At the undriven end of a welding positioner, this part joins the turning cradle to its bearing shaft. Measured from the turning axis, a 300 × 100 mm box beam is welded to its inner face with its centre 410 mm below, and on the beam two 12 mm gussets, 130 mm either side, that reach up to 60 mm below the axis; a counterweight arm of 170 kg, with its centre of mass 87 mm inside the plate, is bolted to the same face with six M16 at 98 mm either side and 0, 55 and 110 mm above, and clocked by a 16 mm dowel on the centre line 110 mm above; on the outer face, a 5 mm insulating disc with an 80 mm spigot 10 mm long centres the shaft, and nine M12 on a 142 mm circle hold it. The bearing sits 150 mm outside that face and carries 4,700 N in every turned position, and the bore must line up with the one at the cradle's far end; 12 a year.

The bearing stands outside the plate, so its load bends the plate out of its plane: 4,700 N × 0.1625 m to mid-thickness is 760 Nm. The counterweights hang on the inside and bend it the same way: 1,670 N × 0.0995 m is 170 Nm more, 930 Nm in all. In a section 320 × 25 mm, without the gussets' help, that is 28 MPa. At 12 mm it would be about 120 MPa with nine times the bending, and the cradle would sag at this end. Twenty-five millimetres also gives the M16 and M12 screws full threads, so no nuts are needed.

The outline is 320 × 610 mm, which leaves 10 mm round the beam's sides and lower edge for the weld. It is plasma-cut from thicker S235 plate, since no edge carries a fit.

Welding pulls the cradle out of true. The outer face, the 80 mm bore, the threads and the reamed dowel hole are therefore made afterwards, in line with the far end. The upper corners are rounded 40 mm and the edges broken.

The model, in build123d:

```python
"""Tail swing arm."""

import math
from collections import namedtuple
from build123d import *

def ring(count, pcd, start=0):
    """Places on a bolt circle."""
    turns = [math.radians(start + 360 * k / count) for k in range(count)]
    return [(pcd / 2 * math.cos(a), pcd / 2 * math.sin(a)) for a in turns]


def grid(xs, ys):
    return [(x, y) for x in xs for y in ys]


def pair(half, middle=0):
    return middle - half, middle + half


EDGE_BREAK = 0.3  # on cut edges that a hand meets
Reducer = namedtuple("Reducer", "label ratio flange body out length front back pcd bolts screw out_pcd out_bolts out_screw hollow sleeve stub shaft grams")
RV100C = Reducer("hollow cycloidal reducer RV-100C, 36.75:1", 36.75, 250, 210, 176, 73, 24, 49, 233, 14, 10, 142, 9, 12, 58, 72, 31, 0, 19500)
CENTRING = 80
SWING_ARM, SWING_HALF, SWING_Z = 25, 160, (-470, 140)
ARM_BOLTS = grid(pair(98), (0, 55, 110))
ARM_DOWEL = [(0, 110)]
ADD, CUT = Mode.ADD, Mode.SUBTRACT
CENTRE = [(0, 0)]


def outline(corners, plane=Plane.XY):
    """A sketch through corners (x, y), or (x, y, radius) where they are rounded."""
    points, legs = [Vector(*c[:2]) for c in corners], []
    for k, corner in enumerate(corners):
        here, radius = points[k], corner[2] if len(corner) > 2 else 0
        back, on = (points[k - 1] - here).normalized(), (points[(k + 1) % len(points)] - here).normalized()
        half = math.acos(max(-1, min(1, back.dot(on)))) / 2
        setback = radius / math.tan(half)
        crown = here + (back + on).normalized() * (radius / math.sin(half) - radius) if radius else None
        legs.append((here + back * setback, crown, here + on * setback))
    with BuildSketch(plane) as sketch:
        with BuildLine():
            for k, (start, crown, end) in enumerate(legs):
                if (start - legs[k - 1][2]).length > 1e-6:
                    Line(legs[k - 1][2], start)
                if crown is not None:
                    ThreePointArc(start, crown, end)
        make_face()
    return sketch.sketch


def prism(corners, start, end, plane=Plane.XY, mode=ADD, taper=0):
    extrude(outline(corners, plane.offset(start)), abs(end - start), dir=plane.z_dir * math.copysign(1, end - start), taper=taper, mode=mode)


def discs(points, d, start, end, plane=Plane.XY, mode=ADD, taper=0):
    with BuildSketch(plane.offset(start)) as sketch:
        with Locations(*points):
            Circle(d / 2)
    extrude(sketch.sketch, abs(end - start), dir=plane.z_dir * math.copysign(1, end - start), taper=taper, mode=mode)


def holes(points, d, start, end, plane=Plane.XY):
    discs(points, d, start, end, plane, CUT)


def plate(corners, thickness, *groups):
    """A flat piece on z = 0, with groups of (places, diameter) through it."""
    with BuildPart() as part:
        prism(corners, 0, thickness)
        for places, d in groups:
            holes(places, d, 0, thickness)
    return part.part


def output_bolts(unit):
    """An odd number of them is symmetric about y."""
    return ring(unit.out_bolts, unit.out_pcd, 90 if unit.out_bolts % 2 else 180 / unit.out_bolts)


SWING_EDGE = [(-SWING_HALF, SWING_Z[0], 10), (SWING_HALF, SWING_Z[0], 10), (SWING_HALF, SWING_Z[1], 40), (-SWING_HALF, SWING_Z[1], 40)]
flat = plate(SWING_EDGE, SWING_ARM, (ARM_BOLTS + ARM_DOWEL, 16), (output_bolts(RV100C), 12), (CENTRE, CENTRING))

with BuildPart() as part:
    add(flat)
    rims = [wire for face in part.faces().filter_by(Plane.XY) for wire in face.wires() if len(wire.edges()) > 1]
    chamfer([edge for wire in rims for edge in wire.edges()], EDGE_BREAK)

result = part.part
```
